A bar across a survey boat's stern carries antenna and lights, and this part holds up its starboard end. Forty a year, in spray and sun.

Datum: x aft of amidships, y to starboard, z above the ground. The bar's underside is at z 507, with M5 holes at x 422 and 452, y 154. The deck is at z 382 at x 395 and falls aft by 7°. Two M5 deck holes lie 34 apart fore and aft, centred at x 394, y 263. Cable plugs stand on the deck at x 412, y 151 and at x 409, y 205, the second 21 across up to 15 high, then 17 across up to 33; its elbow, 12 across, leads aft and reaches 42.

A side light's bracket fits the outer face near the top with three M4 screws 13 apart, centred at x 416, z 479. The light's 3 mm lead must pass inboard near x 418, z 461. People grab the bar: allow 50 N sideways at this end.

The foot must stand outboard of the plugs while the bar's screws lie well inboard, so the leg leans in by 29° and passes over them. One piece of 4 mm 5052, laser cut with two bends of about 61°, gives leg, head tab and foot. The foot's bend line is skewed to follow the deck's 7° fall, so the foot lies flat.

It is 62 wide at the head and 70 at the foot. Two slots, 34 by 6, cross it. The lower one is the weakest section: 50 N × 96 mm on 36 × 4² / 6 = 96 mm³ is 50 MPa, well under the alloy's yield.

The head tab is 24 long and turns inboard under the bar. The foot is 42 wide with rounded corners. A 12 mm eye takes a grommet for the lead, and three 4.5 mm holes the light's bracket. Powder coating keeps salt off.

The part in CadQuery (millimetres):

```python
"""Starboard arch leg."""

import math
import cadquery as cq

STERN_DECK_X, STERN_DECK_Z, STERN_DECK_SLOPE = 395, 382, 7


def tan(degrees):
    return math.tan(math.radians(degrees))


def sin(degrees):
    return math.sin(math.radians(degrees))


def cos(degrees):
    return math.cos(math.radians(degrees))


def facet(point, rise_x, rise_y=0.0):
    """A flat of the deck through a point, rising so much per mm along x and y."""
    return cq.Plane(point, (1, 0, rise_x), (-rise_x, -rise_y, 1))


def on(plane, x, y):
    """The point of a facet above x, y."""
    n, o = plane.zDir, plane.origin
    return x, y, o.z - (n.x * (x - o.x) + n.y * (y - o.y)) / n.z


STERN_DECK = facet((STERN_DECK_X, 0, STERN_DECK_Z), -tan(STERN_DECK_SLOPE))


def seat(plane, x, y):
    """A place on a facet, z pointing out of the deck."""
    return cq.Plane(on(plane, x, y), plane.xDir, plane.zDir)


BRACKET = 4
BEND_R = {BRACKET: 4}  # inner radii
CLEAR = {4: 4.5, 5: 5.5}
ARCH_Z, ARCH_LEAN, ARCH_SHOULDER_Y, ARCH_TAB = 511, 29, 170, 24
LEG_TOP, LEG_FOOT, LEG_SLOTS, LEG_SLOT = (403, 465), (366, 436), ((419, 447), (409, 411)), (34, 6)  # x of its edges; x, z of the slots
ARCH_FOOT_WIDE, LEG_EYE, LEG_EYE_D = 42, (418, 461), 12
ARCH_FOOT, ARCH_FOOT_BOLTS = seat(STERN_DECK, 394, 263), [(-17, 0), (17, 0)]
ARCH_BOLTS = [(x, 154) for x in (422, 452)]
SIDE_LIGHT_X = 416
LIGHT_SCREWS = [(x, -32) for x in (-13, 0, 13)]


def pegs(d, z0, z1, plane, spots):
    """Cylinders along the z of a plane."""
    return cq.Workplane(plane).workplane(offset=z0).pushPoints(spots).circle(d / 2).extrude(z1 - z0)


def flange(panel, a, b, angle, thick):
    """Bends off the edge a-b of a sheet panel, whose metal lies to the right; gives the bend and the plane of the next panel, y leading away from the bend."""
    a, b = (panel.toWorldCoords(p) for p in (a, b))
    edge = cq.Plane((a + b) * 0.5, b - a, panel.zDir)
    hub = thick + BEND_R[thick] if angle > 0 else -BEND_R[thick]
    bend = (
        cq.Workplane(cq.Plane(edge.origin, edge.xDir, edge.yDir * -1))
        .moveTo(0, thick / 2)
        .rect((b - a).Length, thick)
        .revolve(abs(angle), (0, hub), (math.copysign(1, angle), hub))
    )
    turn = (
        cq.Location((0, 0, hub))
        * cq.Location((0, 0, 0), (1, 0, 0), angle)
        * cq.Location((0, 0, -hub))
    )
    return bend, cq.Plane(edge.location * turn)


def panel(plane, corners, thick, tip=0.0):
    """A flat of a bent piece; tip rounds the two corners furthest from its bend."""
    flat = cq.Sketch().polygon([*corners, corners[0]])
    if tip:
        flat = flat.vertices(">Y").fillet(tip).reset()
    return cq.Workplane(plane).placeSketch(flat).extrude(thick)


def tab(wide, long):
    return [(-wide / 2, 0), (wide / 2, 0), (wide / 2, long), (-wide / 2, long)]


LEG = cq.Plane(
    (0, ARCH_SHOULDER_Y - BRACKET * cos(ARCH_LEAN), ARCH_Z - BRACKET - BRACKET * sin(ARCH_LEAN)),
    (-1, 0, 0),
    (0, cos(ARCH_LEAN), sin(ARCH_LEAN)),
)


def on_leg(x, z):
    return -x, (z - LEG.origin.z) / cos(ARCH_LEAN)


LEG_HEAD = cq.Plane(LEG.toWorldCoords((-SIDE_LIGHT_X, 0, BRACKET)), LEG.xDir, LEG.zDir)

top = -(BEND_R[BRACKET] + BRACKET) * tan((90 - ARCH_LEAN) / 2)
knee = math.degrees(LEG.zDir.getAngle(STERN_DECK.zDir))
above = (BEND_R[BRACKET] + BRACKET) * (1 - cos(knee))
heel = [
    (-x, (above - (LEG.toWorldCoords((-x, 0)) - STERN_DECK.origin).dot(STERN_DECK.zDir)) / LEG.yDir.dot(STERN_DECK.zDir))
    for x in LEG_FOOT
]
head = [(-x, top) for x in LEG_TOP]

head_bend, head_plane = flange(LEG, head[1], head[0], ARCH_LEAN - 90, BRACKET)
foot_bend, foot_plane = flange(LEG, *heel, knee, BRACKET)

leg = (
    panel(LEG, [*heel, *head[::-1]], BRACKET)
    .union(head_bend)
    .union(panel(head_plane, tab(LEG_TOP[1] - LEG_TOP[0], ARCH_TAB), BRACKET, 5))
    .union(foot_bend)
    .union(panel(foot_plane, tab(math.dist(*heel), ARCH_FOOT_WIDE), BRACKET, 20))
)

slots = (
    cq.Workplane(LEG)
    .pushPoints([on_leg(x, z) for x, z in LEG_SLOTS])
    .slot2D(*LEG_SLOT)
    .extrude(BRACKET)
)
arch = cq.Plane((0, 0, ARCH_Z), (1, 0, 0), (0, 0, 1))

leg = (
    leg.cut(slots)
    .cut(pegs(CLEAR[5], -1, BRACKET + 1, ARCH_FOOT, ARCH_FOOT_BOLTS))
    .cut(pegs(CLEAR[5], -2 * BRACKET - 1, 0, arch, ARCH_BOLTS))
    .cut(pegs(CLEAR[4], -BRACKET - 1, 1, LEG_HEAD, LIGHT_SCREWS))
    .cut(pegs(LEG_EYE_D, -1, BRACKET + 1, LEG, [on_leg(*LEG_EYE)]))  # for the light's lead
)

result = leg
```
